Each of two small servo motors in a robot's forearm drives a toothed belt and needs a mount that also sets the belt's tension. One design must serve both. Measure from the motor axis, x along the belt, in millimetres.

- Motor, standing on top: 40 square, pilot 30 x 2.5, flange 5.5 thick, two M4 clearance holes on a 46 circle at 45° and 225°. Its screws are M4 x 10, from above.
- Support below: four M3 threads at (±8, ±23.5), tightened from above with the motor in place.
- Adjustment: 3 along x in all.
- Belt pull: up to 56 N, plus preload, below the mount.
- Room: 25 each way along x, 30 each way across, as air tubes run down beside one of the motors.
- 200 a year.

A flat plate does the whole job, so it is cut by laser from 4.76 mm 6061 and only the two M4 threads are added afterwards. An M4 x 10 screw passes the 5.5 mm flange and ends 4.5 mm deep, so it does not stick out underneath. The thickness also swallows the motor's 2.5 mm pilot.

The centre hole is 30.3 mm, and a pulley smaller than that can go on from below.

The body is 42 mm square. Ears, 31 mm wide and 59 mm across, carry four slots of 3.4 x 6.4 mm, which give the 3 mm of travel. At 23.5 mm from the axis, an M3 cap head clears the motor's side by 0.75 mm, so a straight key reaches it while the belt is being tensioned. Outside each slot 4.3 mm of metal remains.

The model, in build123d:

```python
"""Motor plate."""

import math
from build123d import *

CLEAR = {2: 2.4, 3: 3.4, 4: 4.5, 5: 5.5, 6: 6.6}
THICK_SHEET = 4.76
SERVO_PILOT = 30
SERVO_CIRCLE = 46
MOTOR_PLATE = 42
MOTOR_EARS = (31, 59)
TENSION = 3


def polar(radius, angle, about=(0, 0)):
    return about[0] + radius * math.cos(math.radians(angle)), about[1] + radius * math.sin(math.radians(angle))


def circle_of(radius, count, start=0, about=(0, 0)):
    return [polar(radius, start + 360 * k / count, about) for k in range(count)]


def corners(x, y, about=(0, 0)):
    return [(about[0] + sx * x, about[1] + sy * y) for sx in (-1, 1) for sy in (-1, 1)]


SERVO_SCREWS = circle_of(SERVO_CIRCLE / 2, 2, 45)
MOTOR_PLATE_SLOTS = corners(8, 23.5)
UP = (Align.CENTER, Align.CENTER, Align.MIN)
ALL = 150  # a depth that goes through any piece


def spots(points, z, plane=Plane.XY):
    return Locations(*[plane.location * Pos(x, y, z) for x, y in points])


def holes(points, d, start=-ALL, end=ALL, plane=Plane.XY):
    with spots(points, min(start, end), plane):
        Cylinder(d / 2, abs(end - start), align=UP, mode=Mode.SUBTRACT)


def pad(sketch, start, end):
    extrude(Pos(0, 0, start) * sketch, amount=abs(end - start), dir=(0, 0, end - start))


def slots(at, length, width, turn=0):
    with BuildSketch() as outline:
        with Locations(*at):
            SlotOverall(length, width, rotation=turn)
    return outline.sketch


def motor_plate_blank():
    with BuildSketch() as blank:
        RectangleRounded(MOTOR_PLATE, MOTOR_PLATE, 2)
        RectangleRounded(*MOTOR_EARS, 2)
        Circle(SERVO_PILOT / 2 + 0.15, mode=Mode.SUBTRACT)
        add(slots(MOTOR_PLATE_SLOTS, CLEAR[3] + TENSION, CLEAR[3]), mode=Mode.SUBTRACT)
    return blank.sketch


with BuildPart() as plate:
    pad(motor_plate_blank(), 0, THICK_SHEET)
    holes(SERVO_SCREWS, 4)

result = plate.part
```
